One finger of a small gripper sits directly on a servo's 20 mm disc horn, which has a 7.46 mm pilot and tapped M3 holes 14 mm apart, and it drives a second finger pivoted 25 mm away through teeth of module 1.25, 20 to the full circle, at a 20° pressure angle. Shut, the two jaws meet midway between the pivots; each finger then swings open by 26.5°, and the tips must part by at least 50 mm. The servo holds 0.28 N·m and stalls at 0.69 N·m, half of which passes through the teeth, the gripped objects weigh up to 50 g, and 200 fingers are needed a year.

The opening sets the length: at 26.5° a finger 59.5 mm long parts the tips by 55.8 mm. Jaw, hub and teeth all lie in one plane, so the finger is milled in one piece from 4 mm acetal sheet. Acetal runs on its partner without grease, and 200 a year don't pay for a mould.

At stall the teeth pass 0.345 / 0.0125 = 28 N. Over 4 mm of width that bends a tooth with about 17 MPa, which acetal stands for short spells. Only a sector of eight teeth is cut, enough for the swing, with full round roots and 0.15 mm of backlash.

The jaw is flat over the last 18.5 mm, with a 9 mm wide notch for round objects. Behind it the edge is hollowed, so only the jaws touch. The 7.5 mm pilot hole is reamed, and two 3.1 mm holes fix the finger's angle on the horn.

The part in CadQuery (millimetres):

```python
"""Drive finger."""

from math import acos, cos, degrees, radians, sin, tan
import cadquery as cq

M3_CLOSE = 3.1
HORN_NARROW = 14
AXIS_HOLE_D = 7.5  # reamed, over the horn's 7.46 pilot
MODULE, TEETH, PRESSURE_ANGLE, BACKLASH = 1.25, 20, 20, 0.15  # the backlash is the pair's, at 25 between centres
PITCH_R = MODULE * TEETH / 2
TIP_R, ROOT_R = PITCH_R + MODULE, PITCH_R - 1.25 * MODULE
FIRST_GAP, SECTOR_TEETH = -36, 8
FINGER_T, FINGER_L, FINGER_HUB_R, KNUCKLE_X, TIP_W = 4, 59.5, 9.5, 24, 6.5
JAW_Y, JAW_X = 0.05 - PITCH_R, 41
JAW_NOTCH_X, JAW_NOTCH_W, JAW_NOTCH_H = 50.5, 9, 3.2
THROAT = (21, -3.2)
NARROW_PAIR = [(side * HORN_NARROW / 2, 0) for side in (-1, 1)]


def polar(radius, angle):
    return radius * cos(radians(angle)), radius * sin(radians(angle))


def tooth_gap():
    """One gap between involute teeth, on the +x axis, with a full round root."""
    base_r = PITCH_R * cos(radians(PRESSURE_ANGLE))

    def roll(radius):
        angle = acos(base_r / radius)
        return degrees(tan(angle) - angle)

    half = 90 / TEETH + degrees(BACKLASH / 4 / PITCH_R) - roll(PITCH_R)
    flank = [polar(radius, half + roll(radius)) for radius in (base_r, PITCH_R, TIP_R + 0.1)]
    other = [(x, -y) for x, y in flank]
    return (
        cq.Workplane("XY")
        .moveTo(*flank[0])
        .threePointArc(flank[1], flank[2])
        .lineTo(TIP_R + 1, 0)
        .lineTo(*other[2])
        .threePointArc(other[1], other[0])
        .threePointArc((ROOT_R, 0), flank[0])
        .close()
        .extrude(FINGER_T)
    )


def finger_blank(first_gap):
    """A finger as it lies when shut: pivot at the origin, jaw and toothed sector toward -y."""
    gaps = [first_gap - k * 360 / TEETH for k in range(SECTOR_TEETH + 1)]
    notch = (JAW_NOTCH_X + JAW_NOTCH_W / 2, JAW_Y), (JAW_NOTCH_X, JAW_Y + JAW_NOTCH_H), (JAW_NOTCH_X - JAW_NOTCH_W / 2, JAW_Y)
    throat_end = polar(ROOT_R, FIRST_GAP + 2)
    sector = (
        cq.Workplane("XY")
        .lineTo(*polar(TIP_R, gaps[0]))
        .threePointArc((0, -TIP_R), polar(TIP_R, gaps[-1]))
        .close()
        .extrude(FINGER_T)
    )
    gap = tooth_gap()
    for angle in gaps:
        sector = sector.cut(gap.rotate((0, 0, 0), (0, 0, 1), angle))
    heel = polar(ROOT_R, gaps[-1])
    body = (
        cq.Workplane("XY")
        .moveTo(KNUCKLE_X, FINGER_HUB_R)
        .lineTo(0, FINGER_HUB_R)
        .tangentArcPoint(heel, relative=False)
        .lineTo(0, -1)
        .lineTo(*polar(ROOT_R, gaps[0]))
        .lineTo(*throat_end)
        .threePointArc(THROAT, (JAW_X, JAW_Y))
        .lineTo(*notch[2])
        .threePointArc(notch[1], notch[0])
        .lineTo(FINGER_L, JAW_Y)
        .lineTo(FINGER_L, JAW_Y + TIP_W)
        .close()
        .extrude(FINGER_T)
    )
    return sector.union(body)


result = (
    finger_blank(FIRST_GAP - 180 / TEETH)
    .faces(">Z")
    .workplane(origin=(0, 0, 0))
    .hole(AXIS_HOLE_D)
    .pushPoints(NARROW_PAIR)
    .hole(M3_CLOSE)
)
```
